- Job: the front crossmember of a wheeled leg and arm trainer. It joins both transport wheels to the central body and houses the drive motor and electronics.
- Datum: its axis and middle. Angles rise from the horizontal toward the user, seen from the left.
- Wheels: 135 mm across, inner faces 500 mm apart. Each is carried by a disc 115.3 mm across and 12 mm thick, with radial M5 threads at 200° and 290° in mid-thickness.
- Motor: 80 mm across, on the axis; its terminal box reaches 55.5 mm from the axis.
- Body: two plates with 50 mm between them, welded on at the middle. A belt and four leads pass between them, from 9° to 66°.
- Mains inlet: a ring with a 22.8 mm shank, 190 mm left, at −15°.
- Load: 38 kg machine plus 300 N, taken at the middle.
- Indoors; 800 a year.

The terminal box and the floor set the diameter. A 120 x 3 mm tube has a 57 mm inner radius, 1.5 mm more than the box needs, and clears the floor by 7.5 mm. S235 tube is sawn to 498 mm, which fits between the wheels, and welds readily to the body.

Both ends are bored to 115.6 mm for 12 mm. The wheel discs slip in against a shoulder and lie flush, and 5.5 mm holes let the radial screws through. Boring also trues the raw tube where the wheels need it.

One window, 64 mm across and 50 mm along the axis, faces 38° and lets belt and leads into the body. It is the weakest section. With 673 N at the middle of a 530 mm span, the moment is 89 N m; about 18,000 mm³ remain, so the stress is 5 MPa. A 23 mm hole takes the inlet ring.

The part in CadQuery (millimetres):

```python
"""Front tube."""

import cadquery as cq

TUBE_D, TUBE_WALL, TUBE_L = 120, 3, 498
WINDOW, WINDOW_ANGLE = (64, 50), 38  # for the belt and the cables
DISC_T = 12
DISC_SEAT = 115.6
CARRIER_SCREWS = (200, 290)
GLAND_Y = 190
GLAND_ANGLE = -15
GLAND_HOLE = 23
LEAD = 0.5

TUBE_SEAT = TUBE_L / 2 - DISC_T
BORE_R = TUBE_D / 2 - TUBE_WALL
FRONT_TUBE = [
    (TUBE_D / 2, -TUBE_L / 2),
    (TUBE_D / 2, TUBE_L / 2),
    (DISC_SEAT / 2 + LEAD, TUBE_L / 2),
    (DISC_SEAT / 2, TUBE_L / 2 - LEAD),
    (DISC_SEAT / 2, TUBE_SEAT),
    (BORE_R, TUBE_SEAT),
    (BORE_R, -TUBE_SEAT),
    (DISC_SEAT / 2, -TUBE_SEAT),
    (DISC_SEAT / 2, -TUBE_L / 2 + LEAD),
    (DISC_SEAT / 2 + LEAD, -TUBE_L / 2),
]


def drill(d, depth, angle, height):
    """A radial drill that enters the tube from outside."""
    return (
        cq.Workplane("YZ", origin=(TUBE_D / 2, 0, height))
        .circle(d / 2)
        .extrude(-depth)
        .rotate((0, 0, 0), (0, 0, 1), angle)
    )


tube = cq.Workplane("XZ").polyline(FRONT_TUBE).close().revolve(360, (0, 0), (0, 1))

window = (
    cq.Workplane("YZ")
    .rect(*WINDOW)
    .extrude(TUBE_D)
    .edges("|X")
    .fillet(8)
    .rotate((0, 0, 0), (0, 0, 1), WINDOW_ANGLE)
)
tube = tube.cut(window)

for side in (1, -1):
    for angle in CARRIER_SCREWS:
        tube = tube.cut(drill(5.5, 2 * TUBE_WALL, angle, side * (TUBE_L - DISC_T) / 2))

tube = tube.cut(drill(GLAND_HOLE, 2 * TUBE_WALL, GLAND_ANGLE, GLAND_Y))

result = tube
```
